This is the backbone of a 150 mm dial gauge for air and water. It screws into the cock and carries everything else. Datum: the stem axis where the dial axis crosses it.

- **Cock:** M20x1.5 male, 20 mm long, washer face 115 mm below datum, 6 mm spigot; 22 mm spanner.
- **Pressure tube:** flat, 20 x 6 mm, enters the left side 48 mm below, ending 5 mm left of the axis; soldered.
- **Movement:** seat 3 mm in front of the axis, down to 41 mm; M4 at ±6, 34.5 below; 2.9 x 0.9 mm pegs at ±7, 21 below.
- **Case:** seat 11 mm behind; four M4 at ±6, 13 and 56 below.
- **Seal:** ring of 4.2 mm wall, 7 mm long, from 72.4 mm down, in a 28.4 mm collar; 18% squeeze.
- **Inlet:** M3 restrictor screw, 3.8 mm head, plain neck 2.7 x 0.8 mm under it.

Loads: 0.52 MPa; 150 N on the case, 72.5 mm above datum. 20,000 a year.

A 22 mm square bar gives the spanner flats, the case seat 11 mm behind the axis and flat sides for the tube, all without machining. Free-cutting brass C360 suits air and water, solders well and turns fast.

The stem is turned and threaded, with a 17.8 mm relief behind the thread. That is its weakest section: 150 × 170/554 = 46 MPa, which is low. The seal's neck is 28.4 - 2 × 3.45 = 21.5 mm, just inside the square, so it comes out fully round.

A 2.5 mm bore runs 72.5 mm up the stem and meets a cross hole from the tube slot. It is also the tapping drill for the M3 inlet. The restrictor's 2.7 mm neck would jam in that thread, so the first 1 mm behind the head's recess is drilled out to 3 mm and left plain; the thread runs from 1.8 to 8 mm above the spigot's end.

The slot is 6 mm deep and round-ended for a milling cutter, with 0.1 mm solder gap all round. It leaves 0.9 mm of wall at each end. The front is milled down to the movement seat, which leaves 14 mm of thickness.

The part in CadQuery (millimetres):

```python
"""Socket. The stem's axis is y; the origin lies on the pointer's axis."""

import cadquery as cq

COLLAR_END = 78.4
SEAL_L = 6
STEM_Z, SQUARE, CORNER_D, SQUARE_END = 19, 22, 26, 95
THREAD_D = 20
THREAD_L = 20
RELIEF_D, RELIEF_L = 17.8, 2.5
NOSE_D, NOSE_L = 17.5, 3
SPIGOT_D, SPIGOT_L = 6, 3
RECESS_D, RECESS_L = 4.4, 0.8
SEAT_END = SQUARE_END + THREAD_L
STEM_END = SEAT_END + SPIGOT_L
SOCKET_TOP, NECK_END, NECK_D = 8, 79.8, 21.5  # inner end and the seal's round neck, from the dial's centre
NECK_TOP = COLLAR_END - SEAL_L
BORE_D = 2.5
INLET_THREAD = 3
INLET_TAP_L = 8
STEP_Z, STEP_END, SLOT_DEPTH = 22, 41, 6  # movement seat and tube slot
MOUNT_X = 6
MOUNT_Y = -34.5
MOUNT_THREAD = 4
CASE_MOUNT_YS, CASE_TAP_L, CASE_CORE = (-13, -56), 7.5, (3.3, 10)
PEG_X = 7
PEG_Y = -21
PEG_HOLE = (3, 2)
MOUNTS = [(x, MOUNT_Y) for x in (-MOUNT_X, MOUNT_X)]
CASE_MOUNTS = [(x, y) for y in CASE_MOUNT_YS for x in (-MOUNT_X, MOUNT_X)]
PEGS = [(x, PEG_Y) for x in (-PEG_X, PEG_X)]
TUBE_R = 48
TUBE_W = 6
TUBE_H = 20
SOLDER_GAP = 0.1


def stem_outline():
    """(radius, distance from the dial's centre) from the spigot to the shoulder behind the seal."""
    crest, lead = THREAD_D / 2, (THREAD_D - NOSE_D) / 2
    return [(SPIGOT_D / 2 - 0.3, STEM_END), (SPIGOT_D / 2, STEM_END - 0.3), (SPIGOT_D / 2, SEAT_END),
            (NOSE_D / 2 - 0.5, SEAT_END), (NOSE_D / 2, SEAT_END - 0.5), (NOSE_D / 2, SEAT_END - NOSE_L),
            (crest, SEAT_END - NOSE_L - lead), (crest, SQUARE_END + RELIEF_L),
            (RELIEF_D / 2, SQUARE_END + RELIEF_L), (RELIEF_D / 2, SQUARE_END), (CORNER_D / 2 - 0.5, SQUARE_END),
            (CORNER_D / 2, SQUARE_END - 0.5), (CORNER_D / 2, NECK_END), (NECK_D / 2, NECK_END),
            (NECK_D / 2, NECK_TOP), (CORNER_D / 2 + 3, NECK_TOP)]


inlet = cq.Workplane("XZ", origin=(0, -STEM_END, 0))
side = cq.Workplane(cq.Plane(origin=(-SQUARE / 2, -TUBE_R, 0), xDir=(0, 0, 1), normal=(-1, 0, 0)))
seat = cq.Workplane("XY", origin=(0, 0, STEP_Z - STEM_Z))
back = cq.Workplane("XY", origin=(0, 0, -SQUARE / 2))

socket = (
    cq.Workplane("XY")
    .polyline([(0, -STEM_END), *[(r, -y) for r, y in stem_outline()], (SQUARE, -SOCKET_TOP), (0, -SOCKET_TOP)])
    .close()
    .revolve(360, (0, 0, 0), (0, 1, 0))
    .intersect(cq.Workplane("XY").box(SQUARE, 3 * STEM_END, SQUARE))
    .cut(seat.box(SQUARE, 2 * STEP_END, SQUARE, centered=(True, True, False)))
)

socket = (
    socket
    .cut(cq.Workplane("XY").pushPoints(MOUNTS).circle(MOUNT_THREAD / 2).extrude(SQUARE, both=True))
    .cut(seat.pushPoints(PEGS).circle(PEG_HOLE[0] / 2).extrude(-PEG_HOLE[1]))
    .cut(back.pushPoints(CASE_MOUNTS).circle(MOUNT_THREAD / 2).extrude(CASE_TAP_L))
    .cut(back.pushPoints(CASE_MOUNTS).circle(CASE_CORE[0] / 2).extrude(CASE_CORE[1]))
)

socket = (
    socket
    .cut(side.slot2D(TUBE_H + 2 * SOLDER_GAP, TUBE_W + 2 * SOLDER_GAP).extrude(-SLOT_DEPTH))
    .cut(side.circle(BORE_D / 2).extrude(-SQUARE / 2))
    .cut(inlet.circle(RECESS_D / 2).extrude(-RECESS_L))
    .cut(inlet.circle(INLET_THREAD / 2).extrude(-INLET_TAP_L))
    .cut(inlet.circle(BORE_D / 2).extrude(-(STEM_END - TUBE_R + BORE_D)))
)

result = socket
```
